- Two of these hold the front and rear plates of a small gauge movement parallel, 9 mm apart.
- Both plates are 1.2 mm stainless with 3.0 mm holes for the pillars.
- The rear plate stays on for good. The front plate is fitted last, over the shafts, and is held by an M2 × 3 screw at each pillar.
- One of the two also stands in a curved window, 4.9 mm wide, of a sector that swings about an axis 16.25 mm away. The window's ends strike the pillar at overload with about 1 N.
- 80,000 a year, all alike.
- Dry, inside a closed case.

The distance between two shoulders is what counts, so the body is a plain cylinder, 9 mm long. At 4.5 mm diameter it passes through the sector's window with 0.2 mm on each side and still leaves shoulders 0.75 mm wide against the plates.

The rear tail is 3 mm in diameter. It passes through the plate and is staked over to 3.8 mm, which needs a ductile steel: 304. The front spigot is 2.96 mm in diameter, so the plate drops on easily. It is only 0.8 mm long, less than the plate's thickness, so the screw's head presses on the plate and not on the pillar.

The M2 thread runs 3.6 mm deep in a hole drilled to 4.8. The screw engages 2.6 mm of it. The pin is turned from 4.5 mm bar on an automatic lathe, which also cuts both shoulders square and drills and taps the hole. Heading doesn't suit it: the body would take 20 mm of 3 mm wire, nearly seven diameters, and two blows gather only about four and a half. Extruding the ends from 4.5 mm wire would reduce the section by 56% and harden the tail that has to be staked.

The model, in build123d:

```python
"""Pillar."""

from build123d import *

PLATE_T = 1.2
PLATE_GAP = 9
SEAT_D = 3
PLAY = 0.04
PILLAR_D = 4.5
PILLAR_SPIGOT_L = 0.8
STAKE_D, STAKE_H = 3.8, 0.4
M2 = 2
M2_CORE = 1.6
PILLAR_STEPS = [(SEAT_D - PLAY, PILLAR_SPIGOT_L), (PILLAR_D, PLATE_GAP), (SEAT_D, PLATE_T), (STAKE_D, STAKE_H)]
PILLAR_TAP_L, PILLAR_DRILL_L = 3.6, 4.8
ON_FLOOR = (Align.CENTER, Align.CENTER, Align.MIN)


def stepped(steps):
    """Cylinders stacked along Z."""
    with BuildPart() as stack:
        z = 0
        for diameter, length in steps:
            with Locations((0, 0, z)):
                Cylinder(diameter / 2, length, align=ON_FLOOR)
            z += length
    return stack.part


steps = PILLAR_STEPS

with BuildPart() as pillar:
    add(stepped(steps))
    Cylinder(M2_CORE / 2, PILLAR_DRILL_L, align=ON_FLOOR, mode=Mode.SUBTRACT)
    Cylinder(M2 / 2, PILLAR_TAP_L, align=ON_FLOOR, mode=Mode.SUBTRACT)

result = pillar.part
```
